This part closes the rear end of the housing that holds the lift worm of a prosthetic arm, and keeps the worm's bearings in.

Datum: the worm axis at the housing's rear face. The bearing bore is 22.01 mm. The rear bearing's outer ring lies 2.00 mm inside the face and must keep 0.02 mm of end play. The inner ring, 12.5 mm across, and the worm's end lie in the same plane and turn.

The face is 36 mm wide and reaches 14 mm below and 17.5 mm above the axis, its upper corners rounded to 9 mm. It has M3 threads, 7.5 mm deep, at 12 mm to each side and 9.5 mm above and below.

Thrust reaches 1.33 kN. A gear guard's 2 mm tab is fixed to your outer face by an M3 screw, 5 mm below the axis. Yearly need: two.

The thrust goes through four screws, 333 N each, which M3 takes easily. The cap is a 4 mm plate with the housing's own outline, so the joint is flush.

A 21.8 mm spigot enters the bearing bore. It is drawn 1.98 mm long against the 2.00 mm to the ring, and that difference is the end play. But each of the worm's two bearings may be up to 0.12 mm under its nominal width, which alone would raise the play to 0.26 mm. So mill the spigot 2.4 mm long, measure the depth to the ring with both bearings pushed home, and after anodising face the spigot to 0.02 mm less than that. A 17 mm recess, 1.5 mm deep, leaves only the spigot's rim to touch the outer ring; inner ring and worm turn free.

The guard's thread runs through into this recess and gets 4.5 mm of metal. The cap is milled from 6061 block, since its outline is not round, and anodised black.

The part in FreeCAD (millimetres):

```python
"""Worm cap. X runs along the worm axis into the housing, whose rear face lies at x = -26 (FORK_TAIL); Z points up."""

import FreeCAD as App
import Part
from FreeCAD import Vector

X = Vector(1, 0, 0)


def disc(x, d, length, at=(0, 0)):
    """A cylinder along X that starts at x, centred on (y, z)."""
    return Part.makeCylinder(d / 2, length, Vector(x, *at), X)


CLEARANCE = {2: 2.4, 2.5: 2.9, 3: 3.4, 4: 4.5, 5: 5.5}

GUARD_SCREW_Z = -5
FORK_TAIL = -26
FORK_HALF = 18
FORK_FLOOR = -14
FORK_TOP = 17.5
WORM_BEARINGS = (-24, 17)
END_PLAY = 0.02
CAP_THICKNESS = 4
WORM_CAP_POINTS = [(y, z) for y in (-12, 12) for z in (-9.5, 9.5)]

cap = Part.makeBox(CAP_THICKNESS, 2 * FORK_HALF, FORK_TOP - FORK_FLOOR, Vector(FORK_TAIL - CAP_THICKNESS, -FORK_HALF, FORK_FLOOR))
top_corners = [e for e in cap.Edges if abs(e.CenterOfMass.z - FORK_TOP) < 0.01 and abs(abs(e.CenterOfMass.y) - FORK_HALF) < 0.01]
cap = cap.makeFillet(9, top_corners)

cap = cap.fuse(disc(FORK_TAIL, 21.8, WORM_BEARINGS[0] - END_PLAY - FORK_TAIL)).removeSplitter()
cap = cap.cut(disc(FORK_TAIL + 0.5, 17, 2))

worm_cap_holes = [disc(FORK_TAIL - CAP_THICKNESS, CLEARANCE[3], CAP_THICKNESS, p) for p in WORM_CAP_POINTS]
worm_cap_holes.append(disc(FORK_TAIL - CAP_THICKNESS, 3, CAP_THICKNESS + 0.5, (0, GUARD_SCREW_Z)))
cap = cap.cut(worm_cap_holes)

result = cap
Part.show(result)
```
